In a laser welding head, this tube holds a fibre socket and two lenses in line and is cooled by water at 4 bar. Heights are from the top face of the water jacket that it slides into. The jacket's bore is 38 mm down to 13 below, then narrows to 36 and ends 28 below. Its two water ports open 10.5 below, and four M4 set screws stand 22 below. The lenses are 25.4 mm across; with their spacer they fill the height from 13.5 below to 5.5 above, and a threaded ring, 26.3 x 0.635, holds them from underneath. Its top stands 15 below, and a 2 mm thick O-ring, squeezed to 1.5, lies between it and the lower lens. The socket rests 80 above, with a pilot 26 mm wide and 3 long and an M24 x 1 thread 9 long. The beam needs 21 mm clear. One goes into each of 150 heads a year.

Lenses and fibre must share one axis, so their seats belong in a single turned piece. Stainless 303 turns well and stands in water without a coating.

The lenses lie in a 25.45 mm bore, against a shoulder where it narrows to 23 mm. The socket is centred on a 26 mm pilot bore and not on its thread.

Outside, a channel 6 mm wide and turned down to 32 mm carries the water round the lower lens behind a 3.3 mm wall. An O-ring groove lies on each side of it. The lower seal is on the 36 mm step, so it passes the ports without scraping them. The two diameters leave 116 mm² for the water to push on, 46 N at 4 bar; the set screws hold that in a groove 2 mm deep.

A 43 mm shoulder rests on the jacket. Two 3 mm holes take a pin spanner while the socket is screwed in.

The part in FreeCAD (millimetres):

```python
"""Barrel. It stands upright on the Z axis, with the jacket's top face at z = 100."""

import math
import FreeCAD as App
import Part
from FreeCAD import Vector


def groove(d, floor, start, end):
    """The points of a square groove in a turned profile."""
    return [(d, start), (floor, start), (floor, end), (d, end)]


SLIP = 0.04
END_Z = 70
JACKET_TOP = 100
JACKET_BORE = 38
JACKET_NECK = 36
WATER_Z = 89.5
BARREL_TOP = 180
LENS_RIM = 3
LENS_SPACER = 13
STACK_Z = 86.5
LENS_BORE = 25.45
LENS_THREAD = 26.3
LENS_CORE = 25.6
LENS_RING_Z = STACK_Z - 1.5
FIBRE_PILOT, FIBRE_THREAD = (26, 3), (24, 9)  # diameter and length: the pilot centres the fibre on the lenses
JACKET_SET_Z, STACK_TOP, ORINGS = 78, STACK_Z + LENS_SPACER + 2 * LENS_RIM, {"Lower seal": (JACKET_NECK, 83), "Upper seal": (JACKET_BORE, 96)}  # four set screws stand 2 deep in a groove of the barrel
SEAL_GROOVES = [groove(d - SLIP, d - 2.3, z - 1, z + 1) for d, z in ORINGS.values()]
FIBRE_TOP, FIBRE_END = BARREL_TOP - FIBRE_PILOT[1] - 1, BARREL_TOP - FIBRE_PILOT[1] - FIBRE_THREAD[1] - 2
BARREL = [(LENS_THREAD, END_Z + 2.2, 0.3), (JACKET_NECK - SLIP, END_Z + 2.2, 0.5), *groove(JACKET_NECK - SLIP, JACKET_NECK - 4, JACKET_SET_Z - 2.1, JACKET_SET_Z + 2.1), *SEAL_GROOVES[0],
          (JACKET_NECK - SLIP, WATER_Z - 3), (32, WATER_Z - 3), (32, WATER_Z + 3), (JACKET_BORE - SLIP, WATER_Z + 3), *SEAL_GROOVES[1],
          (JACKET_BORE - SLIP, JACKET_TOP), (43, JACKET_TOP, 0.5), (43, 136), (41, 136), (41, 140), (43, 140), (43, 170, 1), (36, 170), (36, BARREL_TOP, 1), (FIBRE_PILOT[0], BARREL_TOP, 0.3), (FIBRE_PILOT[0], FIBRE_TOP), (FIBRE_THREAD[0], FIBRE_TOP, 0.3),
          (FIBRE_THREAD[0], FIBRE_END), (FIBRE_THREAD[0] - 1, FIBRE_END), (FIBRE_THREAD[0] - 1, STACK_TOP), (LENS_BORE, STACK_TOP), (LENS_BORE, STACK_Z), (LENS_CORE, LENS_RING_Z + 1), (LENS_THREAD, LENS_RING_Z + 1)]


def chamfered(profile):
    """A turned profile as points on the XZ plane, with its chamfers."""
    points = []
    for k, p in enumerate(profile):
        here = Vector(p[0] / 2, 0, p[1])
        near = [Vector(q[0] / 2, 0, q[1]) for q in (profile[k - 1], profile[(k + 1) % len(profile)])]
        points += [here + (q - here).normalize() * p[2] for q in near] if len(p) > 2 else [here]
    return points


def turned(profile):
    points = chamfered(profile)
    face = Part.Face(Part.makePolygon(points + points[:1]))
    return face.revolve(Vector(0, 0, 0), Vector(0, 0, 1), 360)


def tip(d):
    """The height of a 140 degree drill point."""
    return d / 2 * math.tan(math.radians(20))


def drilled(point, out, d, depth):
    """A blind hole's tool, from a point on the face that looks along out."""
    floor = point - out * depth
    hole = Part.makeCylinder(d / 2, depth + 0.2, floor, out)
    return hole.fuse(Part.makeCone(d / 2, 0, tip(d), floor, out * -1))


BARREL_CUTS = [drilled(Vector(0, 21.5 * s, 114), Vector(0, s, 0), 3, 3) for s in (1, -1)]  # for a pin spanner

result = turned(BARREL)
for tool in BARREL_CUTS:
    result = result.cut(tool)

Part.show(result)
```
